A drone's motor mount grips the end of a 25 mm carbon tube between its own half-round seat and this separate lower half. Measured inboard from the tube's end, the mount has M3 threads at 4 and 30 mm, 17.5 mm either side of the axis, and the tube has a 3.1 mm cross hole at 17 mm for a peg that must come up through the cap; a plastic cover begins 5.4 mm beyond the tube's end. The motor's axis is 52 mm beyond that end and lifts 41 N with 1.1 N m of torque, in rain and vibration, and six caps per aircraft make 1,800 a year.

The motor's lift bends the joint by 41 N × 72 mm, about 3 N m at the middle of the grip, so the clamp needs length more than thickness. I give it 45 mm, of which 40 mm lies on the tube.

It is a half sleeve milled from 6061-T6, with a 2.5 mm wall on a 25 mm bore. The split face stops 0.25 mm short of the tube's axis. The screws therefore squeeze the tube before cap and mount can touch.

Four ears, nearly 8 mm high, carry the screws in 3.4 mm clearance holes. They are joined across the sleeve, with 4.2 mm inside corners that an 8 mm cutter can follow.

Friction alone should not stop the tube from turning or creeping out. A 6.5 mm wide rib along the bottom thickens the wall to 3.5 mm, enough to thread an M3 peg screw into the tube's hole.

The model, in build123d:

```python
"""Clamp cap, drawn upside down: z = 0 is the tube's axis and z points down in the aircraft.

x = 0 is the motor's axis, and the tube ends at x = -52.
"""

from build123d import *

CORNER_R = 4.2
TUBE_D = 25
SLEEVE_R = 15
SLEEVE_START = -92
SLEEVE_END = -47
SPLIT = 0.25
EAR_X, EAR_Y, EAR_R, EAR_H = (-82, -56), 17.5, 4.5, 8
PEG_X, PEG_SEAT, SPOT_D = -69, 16, 6.5  # a rib along the clamp carries the peg's thread
M3_CLEAR = 3.4
UP, DOWN = (Align.CENTER, Align.CENTER, Align.MIN), (Align.CENTER, Align.CENTER, Align.MAX)


def corners(sketch):
    """The vertices of a sketch at which its outline has a kink."""
    def kinked(vertex):
        a, b = (e.tangent_at(0 if (e @ 0 - Vector(vertex)).length < 1e-4 else 1) for e in sketch.edges() if e.distance_to(vertex) < 1e-4)
        return abs(a.dot(b)) < 0.999
    return sketch.vertices().filter_by(kinked)


def half_sleeve():
    """One half of the split clamp round the tube's end, with its four ears and the seat of its peg screw."""
    length = SLEEVE_END - SLEEVE_START
    with BuildPart() as half:
        with BuildSketch(Plane.XY.offset(SPLIT)) as plan:
            with Locations((SLEEVE_START + length / 2, 0)):
                Rectangle(length, 2 * SLEEVE_R)
            with Locations([(x, 0) for x in EAR_X]):
                RectangleRounded(2 * EAR_R, 2 * (EAR_Y + EAR_R), 2.7)
            fillet(corners(plan.sketch_local).filter_by(lambda v: SLEEVE_START + 1 < v.X < SLEEVE_END - 1), CORNER_R)
        extrude(amount=PEG_SEAT)
        with BuildSketch(Plane.YZ.offset(SLEEVE_START)):
            Circle(SLEEVE_R)
            Rectangle(4 * SLEEVE_R, 2 * EAR_H)
            Rectangle(SPOT_D, 2 * PEG_SEAT)
            Circle(TUBE_D / 2, mode=Mode.SUBTRACT)
        extrude(amount=length, mode=Mode.INTERSECT)
        with Locations((PEG_X, 0, PEG_SEAT)):
            Cylinder(1.5, 5, align=DOWN, mode=Mode.SUBTRACT)  # M3
    return half.part


EARS = [(x, y) for x in EAR_X for y in (EAR_Y, -EAR_Y)]

with BuildPart() as cap:
    add(half_sleeve())
    with Locations(EARS):
        Cylinder(M3_CLEAR / 2, SLEEVE_R, align=UP, mode=Mode.SUBTRACT)

result = cap.part
```
